Control wires cross a low-voltage switchboard above its busbars. They need something to be tied to, so that they can't sag onto live copper.

Datum: the cabinet's back wall, midway between two steel uprights.

- Uprights: facing sides 570 mm apart, reaching 30 mm out from the wall.
- The thickest loom comes from a plate whose face is 75 mm out; all should be backed at that same depth.
- Six looms, 6 to 12 mm thick, are tied at −240, −180, −135, −120, 120 and 240 mm. Later wires may need other places.
- Room in height: 558 to 650 mm above the base, between two equipment plates.
- A fitter may pull on a tie with 30 N.
- Dry, ventilated cabinet.
- 300 a year.

All six loom places are multiples of 15 mm, so a regular row of slots at that pitch serves them and any wire added later. There are 36 slots, 8 × 10 mm, and a tie goes round the 7 mm web between two of them.

The rail is a 30 mm strip folded into a wide channel: 570 mm long to fit between the uprights, with legs 75 mm deep that bring its face level with the wires. The legs lie flat against the uprights and are welded there, so no brackets or screws are needed over the busbars.

I chose 3 mm steel. Across a slot 20 mm of width remains. Even if the ends are taken as hinged, a 30 N pull in the middle gives 30 × 570 / 4 / (20 × 3² / 6) = 142 MPa, so the rail springs back.

It is laser-cut with its slots, folded twice and painted with the cabinet.

CAD program (CadQuery, mm):

```python
"""Loom rail. Between two uprights, over the busbars; the control wires are tied to the webs between its slots."""

import cadquery as cq

BRACKET_T = 3
UPRIGHT_PITCH = 620
UPRIGHT_W = 50
UPRIGHT_D = 30
BAR_T = 10
INSULATOR_H, BUS_SPACER_L, SEAT_D = 40, 20, 25
BUS_D = UPRIGHT_D + INSULATOR_H
LINK_D = BUS_D + BAR_T + BUS_SPACER_L
PLATE_D = LINK_D - SEAT_D
LOOM_RAIL_W = 30
TIE_SLOT = (8, 10)
TIE_SLOTS = 36
TIE_PITCH = 15
ON_FACE = (True, True, False)


def trough(width, depth, t, length):
    """Folded channel that stands on its legs on the XY plane, bent at inside radius t."""
    outside = (
        cq.Workplane("XY")
        .box(width, length, depth, centered=ON_FACE)
        .edges("|Y and >Z")
        .fillet(2 * t)
    )
    inside = (
        cq.Workplane("XY")
        .box(width - 2 * t, length, depth - t, centered=ON_FACE)
        .edges("|Y and >Z")
        .fillet(t)
    )
    return outside.cut(inside)


slots = (
    cq.Workplane("XY")
    .rarray(TIE_PITCH, TIE_PITCH, TIE_SLOTS, 1)
    .rect(*TIE_SLOT)
    .extrude(PLATE_D)
)

result = trough(UPRIGHT_PITCH - UPRIGHT_W, PLATE_D, BRACKET_T, LOOM_RAIL_W).cut(slots)
```
